Three overload strips, one per phase, share one release in a motor breaker. This slide is pushed by whichever has bent furthest. Positions are x from the middle pole and y from the line through two guide pegs.

- Guide pegs: 2 mm thick, at x = -13.5 and 10.5, on shoulders that carry the slide.
- Each strip ends in a steel disc 3 mm across, at x = -13.5, 0 and 13.5, from y = 5.75 to 6.75. The discs push towards -x.
- Travel from the cold position: 0.6 mm back, 3.9 mm forward.
- The slide drives a lever's 1.6 mm peg at x = -7, y = 3.15. The lever also swings about a pivot at y = 9.85.
- The peg resists with up to 1.9 N (estimate), perhaps all from one disc.
- Live strip heads stand from y = 3.75 to 5.75. Another slide's rail begins at y = 7.65, and its arms, on the right side of each disc, reach down to y = 5.65. Screw wells begin at y = -3.2, the housing's side walls at x = -20.9 and 20.9.
- Parts above leave 1.4 mm over the shoulders.
- Discs reach 187 °C and are live.
- 500,000 a year.

Discs at 187 °C are too close to the 220 °C at which polyamide 6 melts. I mould the slide in PPS with 40% glass, which melts at about 280 °C and insulates the three phases from each other.

It is a flat piece 1.2 mm thick, which leaves 0.2 mm under the parts above. A rail 4.9 mm wide runs past all three poles, 1.3 mm clear of the strip heads. One arm per pole reaches out to the left side of each disc. The arms are 1.8 mm wide: 1.9 N at 3.8 mm from the rail gives 11 MPa at the root.

Two slots of 6.5 x 2.2 mm ride on the pegs and end the travel at 0.6 mm back and 3.9 mm forward. The pegs are 24 mm apart, while disc and lever pull only 3.1 mm out of line. The side force is therefore 1.9 x 3.1 / 24 = 0.25 N, too little to jam it.

The lever's peg runs in a fork 1.75 mm wide, open towards the pivot, because the peg moves along the fork as the lever swings.

The model, in OpenSCAD:

```openscad
// Driver slide. x runs from the middle pole; the line through the guide pegs
// lies at y = -27.75, the top of their shoulders at z = 40.9.

$fn = 96;

pitch = 13.5;
poles = [-pitch, 0, pitch];
head_y = [-24, -22];
disc_d = 3;
disc_t = 1;
slide_z = [40.9, 42.1];
slide_travel = [-0.6, 3.9];
follower_y = [-15.7, -20.1];
driver_y = [-25.3, -30.2];
lever_x = -7;
peg_d = 1.6;
follower_pin = [lever_x, (follower_y[0] + follower_y[1]) / 2];
driver_pin = [lever_x, -24.6];
driver_guides = [for (x = [-13.5, 10.5]) [x, (driver_y[0] + driver_y[1]) / 2]];

function span(size, middle = 0) = [middle - size / 2, middle + size / 2];

module pad(u, v) {
    low = [min(u), min(v)];
    high = [max(u), max(v)];
    polygon([low, [high[0], low[1]], high, [low[0], high[1]]]);
}

// A round-ended bar or slot from a to b.
module bar(a, b, width) {
    hull()
        for (p = [a, b])
            translate(p) circle(d = width);
}

module slide(rail_x, rail_y, arm_x, arm_y, guides) {
    difference() {
        union() {
            pad(rail_x, rail_y);
            for (pole = poles)
                translate([pole, 0]) pad(arm_x, arm_y);
        }
        for (guide = guides)
            translate(guide)
                pad([slide_travel[0] - 1, slide_travel[1] + 1], span(2.2));
    }
}

x = -disc_d / 2;

translate([0, 0, slide_z[0]])
    linear_extrude(height = slide_z[1] - slide_z[0])
        difference() {
            union() {
                pad([lever_x - 1.9, x], [driver_pin[1] + 2.2, driver_y[0]]);
                slide([x - 1.8 - pitch, 16.6], driver_y,
                      [x - 1.8, x], [head_y[1] + disc_t + 0.3, driver_y[0]],
                      driver_guides);
            }
            // fork for the lever's peg
            bar([lever_x, driver_pin[1] - 0.3], follower_pin, peg_d + 0.15);
        }
```
